A toy robot's head holds the solar panel that drives it. The datum is midway between two pegs on the face's flat top; y runs back, z up.

- The pegs are 3.2 mm across and 3.4 high, at x = ±9.5. They carry the head, pushed on by hand.
- The panel is 41 mm long, 25 wide and 2.7 thick, centred at y = 5.5. It faces the sky on 1 mm adhesive foam.
- Two 0.6 mm leads are soldered under it, 5.2 mm either side of the middle and 12.4 mm behind its centre. A tug must not reach the solder.
- The motor on their other end, 6 mm across and 14 long, must pass through the head.
- A collar stands at x = ±20.7.
- Another build props the head on a strut that needs a 5.2 mm gap on the middle line.
- Full sun, up to 50 °C, dry. 100,000 a year.

The panel sets the size. It lies in an open pocket in the top with 0.5 mm to spare all round, and the floor is 10.1 mm above the datum. The shell round it has 1.3 mm walls and stays just inside the collar. Left solid, its rim beside the pocket would be up to 3.8 mm thick: it would sink visibly and slow the moulding. So the rim is cored from below, at the brow, along both sides and almost to the rear corners, which leaves it under 3 mm thick.

The floor is a 1.2 mm web with windows. The rear one, 13 × 10.5 mm, lies under the solder joints and is large enough for the motor to pass, so panel and motor can arrive already wired. At its sides two clips pinch the leads in 0.5 mm gaps, to keep a tug off the solder.

Two bosses under the floor take the face's pegs. Each socket has three crush ribs with 0.09 mm of interference. These two pegs alone hold the head, but six ribs each would be too many: at 35 N for three ribs, the two pegs would ask for 4 × 35 = 140 N, too much to push on by hand. Three ribs each take 70 N and still hold a head that weighs well under 1 N. Even so the grip is firm, so it is best started one side at a time. Ribs stiffen the floor, and a small fork between the bosses takes the strut.

I injection mould it in ABS. The mould halves meet along the lower rim and in the windows, so the clips need no slides.

CAD program (FreeCAD, mm):

```python
"""Head. Z counts from its lower rim; the datum midway between the pegs lies at (0, -1.5, 3.9)."""

import math
import FreeCAD as App
import Part
from FreeCAD import Vector

WALL = 1.2
DRAFT = 1
RIB_TIGHT, RELIEF = 0.09, 0.1  # push fits, on the diameter: over the crush ribs, and free between them
RIB_W, SMALL_PEG = 0.3, 3.2  # a crush rib yields before its boss does; a peg on three of them goes home with 35 N
SEAT = 3  # the plain, gripping end of a peg
LEAD_IN = 0.3
HEAD_Z = 85.5
CHIN = (-12.4, 70.4)
LEAD_GRIP = 0.5  # the gap in which the clips pinch a lead
PANEL_W = 25
PANEL_L = 41
PANEL_Y = 4
FACE = [(-1, -0.6), (17.4, 10.6, 1), (17.4, 19, 1), (-1, 19)]
HEAD_PEG_AT, HEAD_PEG_D, HEAD_PEG_L = (9.5, -1.5), 3.2, 3.4
HEAD_WALL = 1.3
HEAD_PLAN = [(0, -25.2, 56), (17.9, -21.2, 1.8), (20.6, -10, 6), (19.6, 9, 90), (16.2, 26.8, 2.2), (0, 28.4, 80)]
HEAD_LEAN = [(-1, 0, 0), (8, 0.8, 0.35), (21, 4.8, 1.9)]  # z, and how far the front and its corners lean in
HEAD_CHEEKS = [(-27, 22.4, 11.4), (-10, 22.5, 13), (4, 21.3, 14.5), (30, 18.3, 13.3)]  # y, half widths low and high
CHEEK_Z = (8, 21)
HEAD_RIM = [(-30, 0), (-6, 0), (-5.6, 1.2), (-4.4, 1.2), (-4, 0), (-0.5, 0), (2.6, 2.3), (11.5, 2.3), (18.5, 7.8), (25, 6.8), (30, 6.8)]
HEAD_TOP = [(30, 16.7), (12, 19.7, 90), (1.4, 19.5, 0.8), (-1.4, 17.4, 0.8), (-12, 17.1, 90), (-30, 15.4)]
SEAT_Z, SEAT_ROOM = 14, 0.5
HEAD_WINDOWS = [(21, -14.4, -4.6), (5, -2.2, 0.2), (13, 3, 11.5), (13, 14.3, 24.8)]  # width, from, to
HEAD_RIBS, HEAD_RIB_T, HEAD_RIB_Z, BROW_X, BROW_Y = (-1.5, 12.9), 1.3, 8.5, 9.5, -16.5
RIM_CORE = [(-30, 13.9), (-17.5, 13.9), (-17.5, 16.9), (12.9, 16.9), (23.7, 15), (23.8, 12.8), (30, 12.8)]  # (y, z): how high the core reaches into the rim, to leave it under 3 thick
STRUT_FORK = (2.6, 3.9, -3.4, 1.4)
CLIP_Y, CLIP_DROP = 21.4, 1.8
CLIP = [(0.9, -1.4), (0, -1.4), (0, 0.5), (-LEAD_GRIP, 0.5), (-LEAD_GRIP, -0.4), (-1, -1.4), (-1.6, -1.4), (-1.6, 1.5), (0.9, 1.5)]
EYE_CENTRE, EYE_R, EYE_LEAN, EYE_DEPTH = (17.5, 3.8, 15.1), 2.9, 27.5, 0.35
NOSE, NOSE_AT, NOSE_LEAN = [(-4.6, -1), (4.6, -1), (7, 6), (-7, 6)], (-22, 13), 40
SEAM_Y, SEAM_W, SEAM_DEPTH = 5.4, 0.7, 0.3
SLOPE = math.tan(math.radians(DRAFT))
X_AXIS, Z_AXIS = Vector(1, 0, 0), Vector(0, 0, 1)
XY = App.Placement()
XZ = App.Placement(Vector(), App.Rotation(X_AXIS, 90))  # drawn in x and z, normal -y
YZ = App.Placement(Vector(), App.Rotation(Vector(1, 1, 1), 120))  # drawn in y and z, normal +x


def polar(r, degrees):
    return r * math.cos(math.radians(degrees)), r * math.sin(math.radians(degrees))


FACE_TOP = FACE[-1][1]
HEAD_SOCKET_Z = CHIN[1] + FACE_TOP - HEAD_Z


def outline(corners, z=0, inset=0, plane=XY):
    """A wire through corners (x, y, radius), drawn in by inset."""
    points = [Vector(c[0], c[1], z) for c in corners]
    turn = math.copysign(1, sum(a.cross(b).z for a, b in zip(points, points[1:] + points[:1])))
    ways = [(b - a).normalize() for a, b in zip(points, points[1:] + points[:1])]
    inward = [Vector(-w.y, w.x, 0) * turn for w in ways]
    points = [p + (inward[k - 1] + inward[k]) * (inset / (1 + inward[k - 1].dot(inward[k]))) for k, p in enumerate(points)]
    sides = [(b - a).Length for a, b in zip(points, points[1:] + points[:1])]
    bends = [math.atan2(ways[k - 1].cross(w).z, ways[k - 1].dot(w)) for k, w in enumerate(ways)]
    backs = [max(c[2] - inset * math.copysign(1, b * turn), 0.2) * math.tan(abs(b) / 2) if len(c) > 2 else 0 for c, b in zip(corners, bends)]
    fits = [min(1, 0.98 * side / (a + b + 1e-9)) for side, a, b in zip(sides, backs, backs[1:] + backs[:1])]
    backs = [back * min(fits[k - 1], fits[k]) for k, back in enumerate(backs)]
    edges = []
    for k, p in enumerate(points):
        if backs[k]:
            middle = p + (ways[k] - ways[k - 1]).normalize() * (backs[k] * math.tan(abs(bends[k]) / 4))
            edges.append(Part.Arc(p - ways[k - 1] * backs[k], middle, p + ways[k] * backs[k]).toShape())
        after = (k + 1) % len(points)
        edges.append(Part.LineSegment(p + ways[k] * backs[k], points[after] - ways[k] * backs[after]).toShape())
    wire = Part.Wire(edges)
    wire.Placement = plane
    return wire


def drafted(corners, z0, z1, inset=0):
    """A wall that narrows from z0 to z1."""
    return Part.makeLoft([outline(corners, z0, inset), outline(corners, z1, inset + abs(z1 - z0) * SLOPE)], True, True)


def across(corners, plane, start=-40, end=40, inset=0):
    """A profile that runs straight through a piece."""
    return Part.Face(outline(corners, start, inset, plane)).extrude(plane.Rotation.multVec(Vector(0, 0, end - start)))


def oblong(x0, x1, y0, y1, *radius):
    return [(x0, y0, *radius), (x1, y0, *radius), (x1, y1, *radius), (x0, y1, *radius)]


def round_solid(profile):
    """A round solid through (diameter, z); its seam lies at -y, where a socket has a crush rib."""
    points = [Vector(0, 0, profile[0][1]), *(Vector(0, -d / 2, z) for d, z in profile), Vector(0, 0, profile[-1][1])]
    return Part.Face(Part.makePolygon(points + points[:1])).revolve(Vector(), Z_AXIS, 360)


def post(d, z0, z1):
    """A drafted boss or core pin, d across at its narrow end z1."""
    return round_solid([(d + 2 * SLOPE * abs(z1 - z0), z0), (d, z1)])


def hole_profile(d, mouth, tip, floor, fit):
    """The hole for a peg of d that reaches to tip, cored on to floor."""
    way, stem = math.copysign(1, tip - mouth), abs(tip - mouth) - SEAT
    wide = d + fit + 2 * SLOPE * stem if stem > 0.6 else d + fit
    guide = [(d + fit, tip - way * SEAT)] if stem > 0.6 else []
    behind = [(d + fit, tip + way * 0.3), (d + fit - 2 * SLOPE * abs(floor - tip), floor)] if way * (floor - tip) > 2.6 else [(d + fit, floor)]
    return [(wide + 2 * LEAD_IN * 0.7, mouth), (wide, mouth + way * LEAD_IN), *guide, *behind]


def crush_ribs(rows, count):
    """Narrow ribs round a hole, whose crests follow rows of (diameter, z); they take up the scatter of peg and hole."""
    (d, start), (_, end) = rows[0], rows[-1]
    rib = drafted(oblong(0.2, d, -RIB_W / 2, RIB_W / 2), end, start, -abs(end - start) * SLOPE).cut(round_solid(rows))
    return [rib.rotated(Vector(), Z_AXIS, 30 + 360 * k / count) for k in range(count)]


def rib_rows(size, mouth, tip, floor, tight):
    """A lead-in, a plain crest for the last of a peg that reaches to tip, and draft from there to the floor."""
    way, crest = math.copysign(1, tip - mouth), size - tight
    start = tip - way * min(SEAT, abs(tip - mouth))
    behind = [(crest, tip + way * 0.2), (crest - 2 * SLOPE * abs(floor - tip), floor + way)] if way * (floor - tip) > 1 else [(crest, floor + way)]
    return [(crest + 1.2, start), (crest, start + way * 0.6), *behind]


def ribbed_socket(d, mouth, tip, floor):
    """A push fit on crush ribs: three for a small peg and six for a large one."""
    rows = rib_rows(d, mouth, tip, floor, RIB_TIGHT)
    return round_solid(hole_profile(d, mouth, tip, floor, RELIEF)).cut(crush_ribs(rows, 6 if d > SMALL_PEG else 3))


def head_body(wall):
    sections = []
    for z, front, corner in HEAD_LEAN:
        side = [(x - corner * (k == 1), y + front * (k < 2), r) for k, (x, y, r) in enumerate(HEAD_PLAN)]
        sections.append(outline(side + [(-x, y, r) for x, y, r in side[-2:0:-1]], z, wall + (z + 1) * SLOPE * 1.3))
    body = Part.makeLoft(sections, True, False, False, 8)
    cheeks = [(y, [(-low, -4), (low, -4), (low, CHEEK_Z[0]), (high, CHEEK_Z[1]), (-high, CHEEK_Z[1]), (-low, CHEEK_Z[0])]) for y, low, high in HEAD_CHEEKS]
    body = body.common(Part.makeLoft([outline(corners, -y, wall, XZ) for y, corners in cheeks], True, False, False, 8))
    return body.common(across([(-30, -3), (30, -3), *HEAD_TOP], YZ, inset=wall))


def eye_plane(side):
    x, y, z = EYE_CENTRE
    out = Vector(side * math.cos(math.radians(EYE_LEAN)), 0.02, math.sin(math.radians(EYE_LEAN))).normalize()
    up = (Z_AXIS - out * out.z).normalize()
    return App.Placement(Vector(side * x, y, z) - out * EYE_DEPTH, App.Rotation(up, out.cross(up), out, "ZXY"))


def pentagon(r):
    return [polar(r * (1.15 if k == 0 else 1), 72 * k) for k in range(5)]


seat = oblong(-PANEL_W / 2 - SEAT_ROOM, PANEL_W / 2 + SEAT_ROOM, PANEL_Y - PANEL_L / 2 - SEAT_ROOM, PANEL_Y + PANEL_L / 2 + SEAT_ROOM, 1)
under, rib = SEAT_Z - WALL, HEAD_RIB_T / 2

room = head_body(HEAD_WALL)
room = room.cut(drafted(seat, 22, under, -WALL - 0.1))
room = room.cut(across([(-30, 22), *RIM_CORE, (30, 22)], YZ))
for side in (1, -1):  # beside the brow the rim is thin enough, and a core there would be a mere blade
    room = room.cut(drafted(oblong(side * BROW_X, side * 30, -30, BROW_Y), 22, under))
# Ribs, the sockets for the face, and the fork for the other build's strut
room = room.cut(drafted(oblong(-30, 30, HEAD_RIBS[1] - rib, HEAD_RIBS[1] + rib), 17, HEAD_RIB_Z))
for side in (1, -1):
    room = room.cut(drafted(oblong(side * HEAD_PEG_AT[0], side * 30, HEAD_RIBS[0] - rib, HEAD_RIBS[0] + rib), 17, HEAD_RIB_Z - 2))
    room = room.cut(drafted(oblong(side * STRUT_FORK[0], side * STRUT_FORK[1], *STRUT_FORK[2:]), under + 0.1, HEAD_RIB_Z - 1))
    boss = post(HEAD_PEG_D + 2.1, under + 0.1, HEAD_SOCKET_Z)
    room = room.cut(boss.translated(Vector(side * HEAD_PEG_AT[0], HEAD_PEG_AT[1], 0)))
room = room.removeSplitter()

head = head_body(0)
head = head.cut(drafted(seat, 22, SEAT_Z, -0.14))
head = head.cut(room)
head = head.cut(across([(-30, -5), (30, -5), *HEAD_RIM[::-1]], YZ))
for width, y0, y1 in HEAD_WINDOWS:
    head = head.cut(across(oblong(-width / 2, width / 2, y0, y1, 0.6), XY, under - 0.01, SEAT_Z + 0.01))
window = HEAD_WINDOWS[-1][0] / 2
for side in (1, -1):
    socket = ribbed_socket(HEAD_PEG_D, HEAD_SOCKET_Z, HEAD_SOCKET_Z + HEAD_PEG_L, under)
    head = head.cut(socket.translated(Vector(side * HEAD_PEG_AT[0], HEAD_PEG_AT[1], 0)))
    # A clip that pinches each lead
    head = head.fuse(across([(side * (window + x), CLIP_Y + y) for x, y in CLIP], XY, under - CLIP_DROP, SEAT_Z - 0.2))
    # The eye and the seam below it
    head = head.cut(Part.makeLoft([outline(pentagon(EYE_R), z, -1.5 * z, eye_plane(side)) for z in (0, 0.8)], True, True))
seams = Part.makeBox(60, SEAM_W, EYE_CENTRE[2] - EYE_R + 0.3, Vector(-30, SEAM_Y - SEAM_W / 2, 0)).cut(head_body(SEAM_DEPTH))
head = head.cut(seams)
# The flat on the brow
brow = App.Placement(Vector(0, *NOSE_AT), App.Rotation(X_AXIS, 90 - NOSE_LEAN))
head = head.cut(Part.makeLoft([outline(NOSE, z, -z, brow) for z in (0, 2)], True, True))

result = head.removeSplitter()
Part.show(result)
```
